A hydraulic cylinder closes a log grapple's jaw through levers on the jaw's cross tube. This is the rear lever. Datum: jaw pivot, x outward, y up, jaw open.

- 30 mm pins at the pivot (0, 0) and at the cylinder's eye (-41, 40).
- Cross tube: 54 mm, centred at (95, 2).
- From the tube's outer side a back plate slopes down outward at 32 degrees, its inner face in a plane 14 mm above the tube's axis.
- Below, a 10 mm closing plate touches the tube and slopes down at 18 degrees. It may be slotted over its first 80 mm.
- Along the pins there is 20 mm between the cylinder's sleeve and the head's boss; neither may rub.
- Another pin, centred at (32, -44) with a 38 mm head, is drawn into this lever's plane for removal and then drops out downward.
- Load: 38.5 kN from the cylinder, about 40 kN at the pivot, at every grip.
- Outdoors; 200 a year.

A 16 mm plate fits the 20 mm gap and leaves room on both sides. At the cylinder pin it bears 38,500 / (30 x 16) = 80 MPa. I cut it by laser from 450 HB wear plate, whose strength is needed at the cut-out below, and ream the pin holes after welding.

The outline is drawn taut round the eyes: 25 mm radius at the cylinder pin, 33 at the pivot. The lever is threaded on the tube and fills the space between back plate and closing plate, so it can be welded to all three. Its nose passes through the closing plate and stands 8 mm out for a fillet.

The lower edge is in tension at every grip. It therefore runs straight from a heel under the tube to the nose. The other pin needs a way out, so I cut a 23 mm radius about its centre, 4 mm clear of its head, and round the cut's edges at 10 mm. That leaves 16 mm of plate to the pivot hole. I estimate the highest stress there, about 350 MPa, to be tested.

CAD program (CadQuery, mm):

```python
"""Rear ear."""

import math
import cadquery as cq

EYE = (-41, 40)  # cylinder pin
LINK_EYE = (32, -44)  # link pin, which is removed through this ear's plane
TUBE_AT = (95, 2)
THICK = 16
THIN = 10
FIT_UP = 0.2  # a side, where a tube passes through a plate that is welded to it
LEAD_IN = 0.8  # at every pin hole
TUBE_D = 54
EAR_EYE_R, EAR_PIVOT_R, EAR_TUBE_R = 25, 33, 38
HEEL, HEEL_R = (84, -44), 8  # the ear reaches under the tube
SHORT_HORN = 86
PIN_RELIEF_R, RELIEF_EDGE_R = 23, 10  # lets the link pin pass the rear ear
PLATE_RISE = 24  # the plane of the back plate's outer face over the tube's axis
FACETS = [(-32, 50), (-50, 130), (-59, 112), (-80, 82), (-107, 84)]  # heading and length of each facet of that face; the ear meets the first
BOX_SLOPE = -18
NOSE_L, NOSE_LAND, NOSE_R = 68, 8, 6  # the ear runs on under the tube as a bulkhead between back plate and closing plate, and stands out through a slot in the closing plate
NOSE_DEEP = TUBE_D / 2 + THIN + NOSE_LAND  # under the tube's axis
PIN_BORE = 30


def polar(start, length, angle):
    return start[0] + length * math.cos(math.radians(angle)), start[1] + length * math.sin(math.radians(angle))


def heading(a, b):
    return math.degrees(math.atan2(b[1] - a[1], b[0] - a[0]))


def taut_normal(one, other):
    """The outward direction of the line drawn taut from one circle (centre, radius) to the other, anticlockwise."""
    (a, r), (b, s) = one, other
    return heading(a, b) - math.degrees(math.acos((r - s) / math.dist(a, b)))


ROUND_EYE, ROUND_PIVOT, ROUND_TUBE = (EYE, EAR_EYE_R), ((0, 0), EAR_PIVOT_R), (TUBE_AT, EAR_TUBE_R)
ROUND_HEEL = (HEEL, HEEL_R)
ROUND_NOSE = (polar(polar(TUBE_AT, NOSE_L - NOSE_R, BOX_SLOPE), NOSE_DEEP - NOSE_R, BOX_SLOPE - 90), NOSE_R)


def ear_blank():
    """A lever ear, threaded on the cross tube. Its nose is welded to back plate and closing plate, which share the ear's moment with the tube."""
    before = taut_normal(ROUND_TUBE, ROUND_EYE)
    arcs = [
        (ROUND_EYE, taut_normal(ROUND_EYE, ROUND_PIVOT)),
        (ROUND_PIVOT, taut_normal(ROUND_PIVOT, ROUND_HEEL)),
        (ROUND_HEEL, taut_normal(ROUND_HEEL, ROUND_NOSE)),
        (ROUND_NOSE, BOX_SLOPE),  # from here the nose runs straight up to the back plate
    ]
    outline = cq.Workplane("XY").moveTo(*polar(TUBE_AT, EAR_TUBE_R, before))
    for (centre, r), normal in arcs:
        middle = before + (normal - before) % 360 / 2
        outline = outline.lineTo(*polar(centre, r, before)).threePointArc(polar(centre, r, middle), polar(centre, r, normal))
        before = normal
    nose_top = polar(polar(TUBE_AT, NOSE_L, BOX_SLOPE), TUBE_D / 2, BOX_SLOPE + 90)
    blank = outline.lineTo(*nose_top).close().extrude(THICK / 2, both=True)

    # open towards the back plate, between its first facet and the horn
    first = FACETS[0][0]
    under_plate = polar(TUBE_AT, PLATE_RISE - THIN, first + 90)
    opening = (
        cq.Workplane("XY")
        .polyline([TUBE_AT, under_plate, polar(under_plate, 3 * TUBE_D, first), polar(TUBE_AT, 3 * TUBE_D, SHORT_HORN)])
        .close()
        .extrude(THICK, both=True)
    )
    tube = cq.Workplane("XY").center(*TUBE_AT).circle(TUBE_D / 2 + FIT_UP).extrude(THICK, both=True)
    return blank.cut(opening).cut(tube)


pin_relief = (
    cq.Workplane(cq.Plane(origin=(*LINK_EYE, 0), xDir=(0, -1, 0), normal=(0, 0, 1)))
    .circle(PIN_RELIEF_R)
    .extrude(THICK, both=True)
)
ear = (
    ear_blank()
    .cut(pin_relief)
    .edges("|Z")
    .filter(lambda e: abs(math.dist((e.Center().x, e.Center().y), LINK_EYE) - PIN_RELIEF_R) < 0.01)
    .fillet(RELIEF_EDGE_R)
)

# reamed pin holes, chamfered on both faces
result = (
    ear.faces(">Z")
    .workplane(origin=(0, 0, 0))
    .pushPoints([(0, 0), EYE])
    .hole(PIN_BORE)
    .edges("%CIRCLE")
    .filter(lambda e: abs(e.radius() - PIN_BORE / 2) < 0.01)
    .chamfer(LEAD_IN)
)
```
